Holds a steered wheel's bearing and gears on a robot frame. Datum: steering axis on the frame plate's top, x toward the pinion, z up, mm.

- Plate: 6 thick, 88 seat, open toward −x, where the block slides in; M6 threads at (±43, ±50), screws from above.
- Crossed-roller bearing 50 × 80 × 13, underside at z = 3. A retainer, 102 across, clamps its outer ring with eight M4 on a 90 circle, the first at 22.5°.
- Below it: seal 60 × 72 × 7 on a 60 shaft.
- Gear 97.5 over its tips; pinion 34.5, at x = 63; teeth up to z = 36.
- Lid on top at z = 36: M5 at (87, ±44), 5 mm dowels at (66, ±44).
- Load: 2.8 kN on the axis, 107 below the datum, sideways, upward or between.
- A post stands 58 from the axis along y.
- Grease-filled for life. 600 a year.

Everything that must be concentric is cut in one block of 6061: an 87.96 spigot below, then the seats for seal and bearing and the gear room, all on one axis.

The body is 155 × 112 × 36. That leaves 2 mm to the post and a 4 mm wall beside the 104 gear room. The gear has 3.25 of air round its tips, and the pinion has its own 44 pocket.

The bearing's seat is 12.75 deep for a 13 ring. The ring stands 0.25 proud, so the retainer presses on it before it lands on the housing. The seal sits in the spigot on a 1.5 ledge, which keeps the stack low.

At worst the load points up and toward the pinion, and tips the block about its edge at x = −56 with 2.8 × √(107² + 56²) = 338 N·m. The two M6 screws at x = 43, 99 away, then take 1.7 kN each. These long screws pass through the full height. Toward −x, where the seat is open, their grip alone holds the block: tightened to 9 kN each, they give 4 × 9 × 0.15 = 5.4 kN against 2.8. The lid's dowel holes are reamed, because they set the gear centres.

CAD program (build123d, mm):

```python
"""Steering housing."""

import math
from build123d import *

PITCH = {2.5: 0.45, 3: 0.5, 4: 0.7, 5: 0.8, 6: 1, 8: 1.25}
CORE = {2.5: 2.05, 3: 2.5, 4: 3.3, 5: 4.2, 6: 5, 8: 6.8}
CLEAR = {2.5: 2.9, 3: 3.4, 4: 4.5, 5: 5.5, 6: 6.6, 8: 9}
SLIP, LEAD = 0.04, 0.5  # play of a pilot, off the shaft; lead-in chamfer
DOWEL_PRESS = -0.02
DOWN = (Align.CENTER, Align.CENTER, Align.MAX)


def pair(x, y):
    return [(x, -y), (x, y)]


def four(x, y):
    return pair(-x, y) + pair(x, y)


def polar(r, angle, x=0):
    return (x + r * math.cos(math.radians(angle)), r * math.sin(math.radians(angle)))


def ring_of(r, count, start=0, x=0):
    return [polar(r, start + 360 * k / count, x) for k in range(count)]


PLATE_Z = 171
PLATE_T = 6
SEAT_Z = PLATE_Z + PLATE_T
HOUSING_HALF, HOUSING_END, HOUSING_H, HOUSING_R = 56, 99, 36, 10
SPIGOT_D = 88
GEAR_ROOM = 104
PINION_ROOM = 44
RING_BEARING, RING_LIP, RING_SHOULDER = (50, 80, 13), 9, 72  # crossed roller bearing 50 x 80 x 13
SEAL_LEDGE = 1.5
SEAL_OPENING = 64
BEARING_Z = PLATE_Z + RING_LIP
GEAR_Z = BEARING_Z + RING_BEARING[2]
RETAINER_SCREWS = ring_of(45, 8, 22.5)
RETAINER_THREAD = 9.5
RING_CLAMP = 0.25  # the ring stands proud of its seat, so that the retainer clamps it and lands on its rim before it yields
MOUNT_SCREWS, LID_SCREWS, LID_DOWELS, LID_THREAD, LID_DOWEL_DEEP = four(43, 50), pair(87, 44), pair(66, 44), 10, 8.5
MODULE = 1.5
GEAR_TEETH = 63
PINION_TEETH = 21
CENTRES = MODULE * (GEAR_TEETH + PINION_TEETH) / 2


def holes(face, points, d, depth):
    """Plain holes into a face: a plane whose z points out of the piece."""
    with Locations(*[face.location * Pos(p) for p in points]):
        Cylinder(d / 2, depth, align=DOWN, mode=Mode.SUBTRACT)


def countersinks(face, points, d, mouth_d):
    with Locations(*[face.location * Pos(p) for p in points]):
        Cone(d / 2, mouth_d / 2, (mouth_d - d) / 2, align=DOWN, mode=Mode.SUBTRACT)


def drilled_depth(m, depth):
    return depth + 3 * PITCH[m]


def blind_threads(face, points, m, depth):
    holes(face, points, m, depth)
    holes(face, points, CORE[m], drilled_depth(m, depth))


def dowel_holes(face, points, d, depth):
    """Blind reamed holes for pressed pins, drilled 1 deeper."""
    holes(face, points, d + DOWEL_PRESS, depth)
    holes(face, points, d - 0.2, depth + 1)


def top(z):
    return Plane.XY.offset(z)


ROOM_FLOOR, LIP_Z, SEAL_Z = GEAR_Z - RING_CLAMP - SEAT_Z, BEARING_Z - SEAT_Z, SEAL_LEDGE - PLATE_T


def housing_outline():
    with BuildSketch() as outline:
        with Locations(((HOUSING_END - HOUSING_HALF) / 2, 0)):
            RectangleRounded(HOUSING_END + HOUSING_HALF, 2 * HOUSING_HALF, HOUSING_R)
    return outline.sketch


with BuildPart() as housing:
    extrude(housing_outline(), amount=HOUSING_H)
    Cylinder((SPIGOT_D - SLIP) / 2, PLATE_T, align=DOWN)
    chamfer(housing.edges().group_by(Axis.Z)[0], LEAD)
    face = top(HOUSING_H)
    holes(face, [(0, 0)], GEAR_ROOM, HOUSING_H - ROOM_FLOOR)
    holes(face, [(CENTRES, 0)], PINION_ROOM, HOUSING_H - ROOM_FLOOR)
    holes(face, [(0, 0)], RING_BEARING[1], HOUSING_H - LIP_Z)
    countersinks(top(ROOM_FLOOR), [(0, 0)], RING_BEARING[1], RING_BEARING[1] + 2 * LEAD)
    holes(face, [(0, 0)], RING_SHOULDER, HOUSING_H - SEAL_Z)
    countersinks(top(LIP_Z), [(0, 0)], RING_SHOULDER, RING_SHOULDER + 2 * LEAD)
    holes(face, [(0, 0)], SEAL_OPENING, HOUSING_H + PLATE_T)
    blind_threads(top(ROOM_FLOOR), RETAINER_SCREWS, 4, RETAINER_THREAD)
    holes(face, MOUNT_SCREWS, CLEAR[6], HOUSING_H)
    blind_threads(face, LID_SCREWS, 5, LID_THREAD)
    dowel_holes(face, LID_DOWELS, 5, LID_DOWEL_DEEP)

result = housing.part
```
